Electronics stand in a housing on top of a greenhouse robot. Its right side and the slope of its roof need a cover. x is from the centreline, z from the ground, y rearward from the housing's middle, in mm.

- Outside flush with the body at x 315. Below it, a rail ends at x 307, z 376. Beams lie on the rail, inside the cover, up to z 406, and end at x 311.
- Top edge closes against a 5 mm foam strip on the edge of a plate at x 116, whose top is at z 634.
- End walls with foam gaskets press on it at y ±182. Their screws hold it by 2 mm ribs, which are separate parts, welded in flush with its ends.
- Equipment inside reaches x 260, z 463.
- Two leads enter through the side, sealed: one at y -120, z 430 with a fitted plug of 16 x 8, and one of 5 mm diameter at y 20, z 424.
- Drips and spray must run off. The cover carries only itself and the leads.
- Ten needed each year.

Water gets in at seams and notches, so side and roof slope are one 2 mm sheet with a single bend and no notch. 5052-H32 takes the bend at a 2 mm inside radius. Laser and press brake suit ten pieces.

The side rises from z 376 to 485, above the equipment, and the slope then runs up to x 120 at z 634, about 37° from level. Its square-cut edge stands 4 mm from the plate on the outside and 2.8 mm on the inside, which squeezes the foam strip by about a third. The length is 364 mm, right up to both gaskets.

The lead with the plug decides the larger hole. The plug measures 17.9 mm across its corners, so the hole is 20.3 mm for an M20 split gland. The other is 16.3 mm for an M16 gland. Both are in the upright face, where water doesn't stand.

CAD program (OpenSCAD, mm):

```openscad
// Right cover.

$fn = 96;

SHEET = 2;
BODY_HALF = 315;
FRAME_Z = 364;
GASKET_GAP = 1;
RAIL_HEIGHT = 12;
HOOD_HALF_LENGTH = 185;
HOOD_BOTTOM = FRAME_Z + RAIL_HEIGHT;
EAVES_Z = 485;
HOOD_TOP = 634;
HOOD_TOP_HALF = 120;
HOOD_LINE = [[BODY_HALF, HOOD_BOTTOM], [BODY_HALF, EAVES_Z], [HOOD_TOP_HALF, HOOD_TOP]];
HOOD_INSIDE = HOOD_HALF_LENGTH - SHEET - GASKET_GAP;
SPLIT_GLAND = [-120, 430];  // (y, z) in the right cover
GLAND = [20, 424];
GLAND_THREAD = 16;
SPLIT_GLAND_THREAD = 20;
eps = 0.01;

// The unit normal to the left of the line from a to b.
function left(a, b) = [a.y - b.y, b.x - a.x] / norm(b - a);

function arc(centre, r, from, to, steps = 24) =
    [for (i = [0:steps]) let (a = from + (to - from) * i / steps) centre + r * [cos(a), sin(a)]];

// The section of a sheet that lies to the left of a line with one left turn, bent at an inside radius of one thickness.
module bent(line, thickness) {
    one = left(line[0], line[1]);
    two = left(line[1], line[2]);
    centre = line[1] + (one + two) * (2 * thickness / (1 + one * two));
    from = atan2(-one.y, -one.x);
    to = from + acos(one * two);
    polygon(concat(
        [line[0]],
        arc(centre, 2 * thickness, from, to),
        [line[2], line[2] + two * thickness],
        arc(centre, thickness, to, from),
        [line[0] + one * thickness]
    ));
}

// A hole downward from the origin. At a thread's size it is tapped through.
module drilled(d, depth) {
    translate([0, 0, -depth - eps])
        cylinder(d = d, h = depth + 2 * eps);
}

glands = [[SPLIT_GLAND, SPLIT_GLAND_THREAD], [GLAND, GLAND_THREAD]];

module cover() {
    difference() {
        rotate([90, 0, 0])
            linear_extrude(height = 2 * HOOD_INSIDE, center = true)
                bent(HOOD_LINE, SHEET);
        for (gland = glands)
            translate([BODY_HALF, gland[0][0], gland[0][1]])
                rotate([0, 90, 0])
                    drilled(gland[1] + 0.3, SHEET);
    }
}

cover();
```
